- Sets the height of a sliding table's aluminium base above a steel bracket on each end of a saw's cabinet.
- The bracket's top lies 674 mm above the floor, the base's underside 690 mm.
- An M8 bolt passes up through the bracket and this part into a T-slot in the base. It is tightened to about 10 kN.
- The slot's mouth is 11 mm wide, with edges rounded by 0.4 mm, and centred on the bolt. The lips beside it are 6063-T6, with a yield strength of about 170 MPa.
- Room: the bracket's edge is 24 mm from the bolt's axis, the cabinet's wall 28 mm.
- The two must match in height, or the base stands out of level.
- Indoors, wood dust. 1200 a year.

The spacer must keep the base at its height and pass the bolt's force into soft aluminium lips with a gap between them. That gap decides the diameter.

At 22 mm, with its edges chamfered 0.5 mm, the end face has about 112 mm² left outside the mouth and its rounded edges. The bolt's 10 kN then presses with 89 MPa. A spacer of 18 mm would keep only 44 mm² and press with 228 MPa, above the aluminium's yield.

The length is 16 mm, the distance from bracket to base. Both ends are faced on the lathe, so that they are parallel and the two pieces match. The 9 mm bore gives the M8 bolt 0.5 mm all round.

A plain ring like this is quick to turn from free-cutting bar. Zinc plating protects it without adding a soft coat of paint under the clamped faces.

CAD program (OpenSCAD, mm):

```openscad
// Base spacer.

$fn = 96;

LEDGE_Z = 690;
BRACKET_Z = 674;

d = 22;
bore = 9;
edge = 0.5;  // the lead-in on its corners

// A bush along z, from z = 0, with a chamfer on each corner.
module bush(d, end, bore, edge) {
    rotate_extrude()
        polygon([
            [bore / 2 + edge, 0],
            [d / 2 - edge, 0],
            [d / 2, edge],
            [d / 2, end - edge],
            [d / 2 - edge, end],
            [bore / 2 + edge, end],
            [bore / 2, end - edge],
            [bore / 2, edge]
        ]);
}

module base_spacer() {
    bush(d, LEDGE_Z - BRACKET_Z, bore, edge);
}

base_spacer();
```
